The carbon floor plate of a small quadcopter ends in a forked nose that hits things first when the craft comes in low. Protect its edge, and hold the receiver's antenna under it.

From the craft's centre, y to the tail, half of the fork runs through (0, -37.5), (7, -44.5), (10, -50), (15.5, -50) and (15.5, -35). The plate is 2.4 mm thick. Camera cheeks stand on it with their outer faces at x ±15. Two M2 screws at (±12.5, -45) come from below and can hold your part too. Two more heads, 3.5 mm across, sit at (±12.5, -37).

The antenna's flat hub, 42 mm long, 4 wide and 2.8 deep, lies crosswise against the plate's underside at y -41. Its stem, 3 mm wide, runs back along the centre line. Flat ground is 5.6 mm below the plate and must not be touched. Expect knocks of 50 N, and make 500 a year.

A part that is hit daily should give and spring back, so it is TPU, injection moulded in one piece.

It is a shallow tray that the fork sits in with 0.2 mm of play: a 1.5 mm floor, 2.1 mm of wall ahead of the plate, thinning to 1.3 mm round the inner front corner of each prong, and 1.8 mm beside it. The plate behind carries the knock and the wall cushions it. Above the plate only the two outer walls go on, 2.4 mm higher and at least 0.5 mm clear of the camera cheeks. The two front screws clamp the floor.

Two skids, each 4.5 mm wide, run back under the plate on either side of the antenna's stem and inside the rear screw heads. A groove across them is 3.8 x 2.6 mm, 0.2 mm less than the hub each way, so the hub is gripped against the plate. 1.2 mm of TPU remains under it. The skids reach 3.8 mm down and clear the ground by 1.8 mm. Their sloped fronts ride over what they meet.

The part in CadQuery (millimetres):

```python
"""Nose bumper."""

import math
import cadquery as cq

PLATE_T = 2.4
M2_CLEAR = 2.2
POST_X = 12.5
CAGE_FRONT_Y = -45
CAGE_REAR_Y = -37
STUB = [(15.5, 6.5, 3), (24, 16.5, 0.8), (20, 22, 0.8)]  # under an arm's root
BOTTOM_HALF = [(0, -37.5, 1.2), (7, -44.5, 2), (10, -50, 1.5), (15.5, -50, 3), (15.5, -35, 2), (13, -31, 2), (13, -26, 2), (17, -21.5, 1.2),
               *[(x, -y, r) for x, y, r in STUB[::-1]], *STUB, (16, 20.5, 2), (0, 14.5, 3)]
BUMPER_PLAY = 0.2
BUMPER_HALF = [(6.5, -48.5, 2), (10.5, -52.3, 2), (17.5, -52.3, 4.5), (17.5, -42.9, 1)]
BUMPER_FLOOR, BUMPER_LIP = 1.5, 2.4
SKID_X, SKID_W, CLIP_TIGHT = 5.5, 4.5, 0.2  # two skids under the nose clip the receiver antenna to the plate
SKID = [(-47.5, 0, 0), (-47.5, -BUMPER_FLOOR, 0), (-44.5, -3.8, 2), (-37.5, -3.8, 1), (-37.5, 0, 0)]  # y, height under the bottom plate
CAGE_GAP = 20
CAGE_T = 5
DIPOLE_Y = (CAGE_FRONT_Y + CAGE_REAR_Y) / 2  # between the heads of the nose screws
DIPOLE_HUB = (42, 4, 2.8)


def outline(points, plane="XY", offset=0):
    """A closed wire through corners (x, y, radius): straight sides, joined by arcs."""
    corners = []
    for before, (x, y, radius), after in zip(points[-1:] + points[:-1], points, points[1:] + points[:1]):
        at = cq.Vector(x, y)
        back, on = (cq.Vector(*before[:2]) - at).normalized(), (cq.Vector(*after[:2]) - at).normalized()
        reach = radius / math.tan(back.getAngle(on) / 2)
        corners.append((at + back * reach, at + on * reach))
    last = corners[-1][1]
    wire = cq.Workplane(plane).workplane(offset=offset).moveTo(last.x, last.y)
    for start, end in corners:
        wire = wire.lineTo(start.x, start.y)
        if (end - start).Length > 1e-6:
            wire = wire.tangentArcPoint((end.x, end.y), relative=False)
    return wire.close()


def flipped(points):
    return [(-x, y, r) for x, y, r in reversed(points)]


def whole(half):
    """Both sides of an outline that is symmetric about the centre line."""
    return half + flipped([p for p in half if p[0]])


def pair(x, y):
    return [(x, y), (-x, y)]


def dipole_groove():
    """Open toward the plate, and a little smaller than the antenna's hub."""
    width, depth = (size - CLIP_TIGHT for size in DIPOLE_HUB[1:])
    return outline([(DIPOLE_Y + side * width / 2, z, r) for side, z, r in ((-1, 0, 0), (-1, -depth, 1.2), (1, -depth, 1.2), (1, 0, 0))], "YZ")


plate = outline(whole(BOTTOM_HALF)).offset2D(BUMPER_PLAY).extrude(PLATE_T + BUMPER_LIP)
groove = dipole_groove().extrude(SKID_X + SKID_W, both=True)
bumper = (
    outline(whole(BUMPER_HALF), offset=-BUMPER_FLOOR)
    .extrude(BUMPER_FLOOR + PLATE_T + BUMPER_LIP)
    .faces("<Z").edges().chamfer(0.4)
    .cut(plate)
)
# only the bumper's outer walls rise past the plate
bumper = bumper.cut(
    cq.Workplane("XY", origin=(0, CAGE_FRONT_Y, PLATE_T - 0.1))
    .box(CAGE_GAP + 2 * CAGE_T + 1, 20, 5, centered=(True, True, False))
)
for x in (SKID_X, -SKID_X - SKID_W):
    bumper = bumper.union(outline(SKID, "YZ", x).extrude(SKID_W))
bumper = (
    bumper.cut(groove)
    .copyWorkplane(cq.Workplane("XY", origin=(0, 0, PLATE_T)))
    .pushPoints(pair(POST_X, CAGE_FRONT_Y))
    .hole(M2_CLEAR)
)

result = bumper
```
